Design the port-end plate of a small air slide. Depths run from its inner face, y from mid-width, z from the machine bed.

- Cylinder tube, 7.6 OD, at y 0, z 17, enters 3.85 and is sealed by a 1 mm cord O-ring. An M5 x 0.8 air port feeds it from the outer face, up to 0.7 MPa.
- Solid shaft, 7.97, at y 16, z 8, enters 2 and sets the plate's position. An M4 x 10 cap screw holds it.
- Hollow shaft, 7.97, at y -16, z 8, passes right through. It is already fixed at its far end, so it must be gripped wherever it comes to lie.
- Stop bolt, M8 x 1, at y 15, z 20, takes 540 N blows. Its 6.5 mm soft pad bulges over the first 2 mm.
- Switch rail on either side face, y ±25: M3 at depth 5, z 8.
- Bed screws at depth 5, y ±8: M3 from above or M4 from below.
- Top below z 27; 3,000 a year.

One shaft fixes this plate and the other must not pull against it. So the solid shaft gets a 2 mm deep seat with a screw, and the hollow shaft a plain 8 mm bore with a slit clamp, closed last.

The plate is 6061-T6, milled from flat bar, with the seats cut in one set-up and the 0.8 mm slit last. It is 10 mm thick: the tube seat takes 4 and leaves 6 for the port thread, and the clamp screw's 7.5 mm head recess keeps 1.25 mm on each side.

The slit runs from the shaft bore up through the top. An M4 x 10 screw crosses it at z 16.5 and has 5 mm of thread beyond it. Its drilling runs on into the bed-screw hole at y -8. The screw ends 0.85 mm short of that hole, so a longer one must not be fitted.

The O-ring groove leaves 0.8 mm round the tube, for 20% squeeze. The stop thread is relieved to 8.4 mm where the pad bulges.

The model, in build123d:

```python
"""Thin plate."""

from math import radians, tan
from build123d import *

TUBE_Z, SHAFT_Y, SHAFT_Z, STOP_Y, STOP_Z = 17, 16, 8, 15, 20
STOP_PROUD = 1
M3 = (3, 0.5, 2.5)
M4 = (4, 0.7, 3.3)
M5 = (5, 0.8, 4.2)
M8_FINE = (8, 1, 7)
EDGE, TAP_EDGE, POINT = 0.3, 0.1, 140
TUBE_D, SHAFT_D = 7.6, 8
TUBE_SEAT_D = 7.7
TUBE_SEAT = 4
SHAFT_SEAT = 2
PLATE_W = 50
PLATE_H = 26
THIN_T = 10
MOUNT_X, MOUNT_Y, MOUNT_D, MOUNT_BORE_D, MOUNT_BORE = 5, 8, 3.5, 6.5, 3  # for M3 cap screws from above
MOUNT_TAP = 6.5  # M4 from below
HEAD_BORE_D, HEAD_BORE, M4_CLEAR = 7.5, 4.4, 4.5
SLIT_W, CLAMP_Z = 0.8, 16.5
CLAMP_TAP, CLAMP_DRILL = 17.6, 18.7  # from the front face
RAIL_Z = 8
THIN_RAIL_X = 5
RAIL_TAP, RAIL_DRILL, RAIL_THROUGH = 3.8, 4.6, 6.5
GLAND_DEEP = 0.8
GLAND_AT = 1.2
GLAND_W = 1.4
TUBE_GLAND_D = TUBE_D + 2 * GLAND_DEEP
TIP_T = 3
TIP_ROOM_D, TIP_ROOM = 8.4, TIP_T - STOP_PROUD  # the thread is cut back, so that the tip can bulge
X, Y, Z = Vector(1, 0, 0), Vector(0, 1, 0), Vector(0, 0, 1)
ON_BASE = (Align.CENTER, Align.CENTER, Align.MIN)


def point_length(d):
    """Length of a drill's point."""
    return d / 2 / tan(radians(POINT / 2))


def half_section(points, plane=Plane.XZ):
    """A sketch of (radius, height) corners, to be revolved."""
    with BuildSketch(plane) as section:
        Polygon(*points, align=None)
    return section.sketch


def hole(at, way, d, depth, pointed=False, mouth=0.0):
    """Cuts a round hole into the piece being built, flat or pointed at the bottom, its mouth chamfered."""
    r, axis = d / 2, Plane(at, z_dir=way)
    rim = [(r + mouth, 0), (r, mouth)] if mouth else [(r, 0)]
    section = half_section([(0, 0), *rim, (r, depth), (0, depth + pointed * point_length(d))], Plane(at, axis.x_dir, -axis.y_dir))
    revolve(section, Axis(at, way), mode=Mode.SUBTRACT)


def tapped(at, way, thread, depth, drilled):
    """Cuts a tapped hole into the piece being built."""
    hole(at, way, thread[2], drilled, pointed=True)
    hole(at, way, thread[0], depth, mouth=TAP_EDGE)


def end_plate(thickness, side, rail_x):
    """The plate without its air port and slit clamp. The inner face is x = 0, and the plate lies toward side."""
    out = X * side
    with BuildPart() as plate:
        with BuildSketch(Plane.YZ):
            Rectangle(PLATE_W, PLATE_H, align=(Align.CENTER, Align.MIN))
        extrude(amount=side * thickness)
        chamfer(plate.edges(), EDGE)
        # Tube seat and its O-ring groove
        hole((0, 0, TUBE_Z), out, TUBE_SEAT_D, TUBE_SEAT, mouth=EDGE)
        hole((side * GLAND_AT, 0, TUBE_Z), out, TUBE_GLAND_D, GLAND_W)
        # Seat and screw of the solid shaft
        hole((0, SHAFT_Y, SHAFT_Z), out, SHAFT_D, SHAFT_SEAT, mouth=EDGE)
        with Locations(Plane((side * thickness, SHAFT_Y, SHAFT_Z), z_dir=out)):
            CounterBoreHole(M4_CLEAR / 2, HEAD_BORE_D / 2, HEAD_BORE, thickness)
        # Stop bolt thread
        hole((0, STOP_Y, STOP_Z), out, M8_FINE[0], thickness)
        hole((0, STOP_Y, STOP_Z), out, TIP_ROOM_D, TIP_ROOM)
        # Mounting holes and rail screws
        for hand in (-1, 1):
            with Locations((side * MOUNT_X, hand * MOUNT_Y, PLATE_H)):
                CounterBoreHole(MOUNT_D / 2, MOUNT_BORE_D / 2, MOUNT_BORE, PLATE_H)
            hole((side * MOUNT_X, hand * MOUNT_Y, 0), Z, M4[0], MOUNT_TAP)
            tapped((side * rail_x, hand * PLATE_W / 2, RAIL_Z), Y * -hand, M3, RAIL_TAP, RAIL_DRILL)
    return plate.part


clamp = (-THIN_T / 2, -PLATE_W / 2, CLAMP_Z)
with BuildPart() as plate:
    add(end_plate(THIN_T, -1, THIN_RAIL_X))
    # M5 x 0.8 air port, in line with the tube
    hole((-THIN_T, 0, TUBE_Z), X, M5[0], THIN_T - TUBE_SEAT)
    # Slit clamp round the hollow shaft
    hole((0, -SHAFT_Y, SHAFT_Z), -X, SHAFT_D, THIN_T, mouth=EDGE)
    hole((-THIN_RAIL_X, -PLATE_W / 2, RAIL_Z), Y, M3[0], RAIL_THROUGH)
    with Locations((-THIN_T / 2, -SHAFT_Y, SHAFT_Z)):
        Box(THIN_T, SLIT_W, PLATE_H, align=ON_BASE, mode=Mode.SUBTRACT)
    tapped(clamp, Y, M4, CLAMP_TAP, CLAMP_DRILL)
    with Locations(Plane(clamp, z_dir=-Y)):
        CounterBoreHole(M4_CLEAR / 2, HEAD_BORE_D / 2, HEAD_BORE, PLATE_W / 2 - SHAFT_Y)

result = plate.part
```
